This part holds a servo motor beside a ball-screw axis and sets their belt's centre distance. Datum: screw axis, 33 above the bed; x toward the motor.

- A 51.94 rim round the screw, 6.8 long, centres the part. M5 screws at x = ±44, 7 below and 23 above the axis.
- Motor axis at x = 107.5, same height, adjustable 7.5 inward and 1.5 outward. Pilot 50 x 3; M5 screws 24.75 each way from its axis.
- The motor's screws end in a sliding nut plate on the far face. It has two 5 mm pins 33.5 above the axis, 24.75 either side of the motor.
- A bar 10 wide and 28 long at the outer edge, x = 139.5 to 149.5, anchors the tension screw and takes 200 N toward the screw. Two M4, 9 above and below the axis.
- Four M4 pillars carry a cover over the belt.

A load plate passes 44 above the axis. Peak motor torque is 3.82 N m. Make 600 yearly.

The bore on the screw and the motor's guides must agree, so they are cut in one set-up from 8 mm 6061-T6 plate, then anodised. The plate is 217 x 71 mm, and its top stays 3 mm under the load plate, which leaves room for a cover's wall.

A 52 mm bore centres it on the rim. Everything that moves with the motor gets a slot 9 mm longer than itself. The pilot's window is 50.2 mm high, so it guides the motor level with 0.2 mm of play. The four screw slots are 5.5 mm high and the two pin slots 5.2 mm. A third slot, 23.5 mm long, lies between the pin slots.

The bar sits in a pocket 2 mm deep, open at the plate's edge. Its long wall takes the 200 N directly, so the two M4 screws only hold the bar down. Rounded pocket corners lie beyond the bar's ends, so a square-cut bar seats fully.

Four M4 threads near the corners take the pillars.

The model, in OpenSCAD:

```openscad
// Belt plate. x = 0 is the screw's axis, z = 0 the bed, 33 below that axis, and y = 0 the face that the motor's flange bears on.

$fn = 96;
eps = 0.01;

CLEAR_M5 = 5.5;
LEAD_IN = 0.5;

// Places to the left and right of the centre plane.
function both(x, others) = [for (side = [-1, 1], v = others) [side * x, v]];

// The corners of a square hole pattern.
function square_corners(half, u = 0, v = 0) =
    [for (c = [[-1, -1], [1, -1], [1, 1], [-1, 1]]) [u + c[0] * half, v + c[1] * half]];

WIDTH = 135;
HALF = WIDTH / 2;
AXIS_Z = 33;  // height of ball screw and motor
RETAINER_D = 52;
PLATE_SCREWS = both(44, [26, 56]);
BELT_PITCH = 5;
BELT_L = 335;
TEETH = 24;
MOTOR_X = (BELT_L - TEETH * BELT_PITCH) / 2;
BOX_X = [-HALF, 149.5];
BOX_Z = [3, 74];  // the cover's top stays 1 under the load face
BOX_PLATE_T = 8;
BOX_R = 1;
PILLARS = [[-60, 12], [-60, 58], [144.5, 58], [144.5, 12]];
PILOT_HOLE_D = 4;
TENSION = [-7.5, 1.5];  // the motor's travel in its slots; at the inner end its plain pulley slips into the slack belt
GUIDE_Z = 66.5;
GUIDE_SLOT_W = 5.2;
MIDDLE_SLOT = [94, 113, 64.5, 4.5];  // from, to, height, width
TENSIONER_W = 10;
TENSIONER_L = 28;
TENSIONER_POCKET = 2;
TENSIONER_POCKET_R = 2.2;
TENSIONER_X = BOX_X[1] - TENSIONER_W / 2;  // in the belt plate
TENSIONER_Y = BOX_PLATE_T - TENSIONER_POCKET;
TENSIONER_HOLES = [[0, -9], [0, 9]];
TENSIONER_SCREWS = [for (p = TENSIONER_HOLES) [TENSIONER_X + p[0], AXIS_Z + p[1]]];
PILOT_D = 50;
MOTOR_PCD = 70;
MOTOR_BOLT = MOTOR_PCD / 2 * cos(45);
MOTOR_SCREWS = square_corners(MOTOR_BOLT, MOTOR_X, AXIS_Z);
GUIDE_PINS = [for (side = [-1, 1]) [MOTOR_X + side * MOTOR_BOLT, GUIDE_Z]];
WINDOW_W = PILOT_D + 0.2;

// From, to, height and width of a slot that gives the motor its travel.
function travel(p, width) = [p[0] + TENSION[0], p[0] + TENSION[1], p[1], width];

WINDOW = travel([MOTOR_X, AXIS_Z], WINDOW_W);

// The motor's pilot, its screws, the slide plate's pins, and the slot between these.
BELT_PLATE_SLOTS = concat(
    [WINDOW],
    [for (p = MOTOR_SCREWS) travel(p, CLEAR_M5)],
    [for (p = GUIDE_PINS) travel(p, GUIDE_SLOT_W)],
    [MIDDLE_SLOT]
);

// Extrudes an (x, z) profile between two levels of y.
module extrude_y(from, to) {
    translate([0, to, 0])
        rotate([90, 0, 0])
            linear_extrude(to - from)
                children();
}

module rounded(r) {
    offset(r = r) offset(delta = -r) children();
}

module holes(places, d) {
    for (p = places)
        translate(p) circle(d = d);
}

module slot(s) {
    hull()
        for (x = [s[0], s[1]])
            translate([x, s[2]]) circle(d = s[3]);
}

// Chamfers the rim of a slot or bore in the face y = 0.
module lead_in(s) {
    hull()
        for (x = [s[0], s[1]])
            translate([x, -eps, s[2]])
                rotate([-90, 0, 0])
                    cylinder(h = LEAD_IN + 2 * eps,
                             r1 = s[3] / 2 + LEAD_IN + eps,
                             r2 = s[3] / 2 - eps);
}

module belt_plate_outline() {
    rounded(BOX_R)
        translate([BOX_X[0], BOX_Z[0]])
            square([BOX_X[1] - BOX_X[0], BOX_Z[1] - BOX_Z[0]]);
}

// Open to the plate's edge; its long wall takes the belt's pull from the tension block.
module tensioner_pocket() {
    wall = TENSIONER_X - TENSIONER_W / 2;
    out = BOX_X[1] + 2 * TENSIONER_W;
    half = TENSIONER_L / 2 + TENSIONER_POCKET_R + 0.3;
    rounded(TENSIONER_POCKET_R)
        translate([wall, AXIS_Z - half])
            square([out - wall, 2 * half]);
}

module belt_plate() {
    retainer = [0, 0, AXIS_Z, RETAINER_D];
    difference() {
        extrude_y(0, BOX_PLATE_T)
            difference() {
                belt_plate_outline();
                holes([[0, AXIS_Z]], RETAINER_D);
                for (s = BELT_PLATE_SLOTS)
                    slot(s);
                holes(PLATE_SCREWS, CLEAR_M5);
                holes(concat(PILLARS, TENSIONER_SCREWS), PILOT_HOLE_D);
            }
        lead_in(retainer);
        translate([0, BOX_PLATE_T, 0])
            mirror([0, 1, 0])
                lead_in(retainer);
        lead_in(WINDOW);
        extrude_y(TENSIONER_Y, BOX_PLATE_T + eps)
            tensioner_pocket();
    }
}

belt_plate();
```
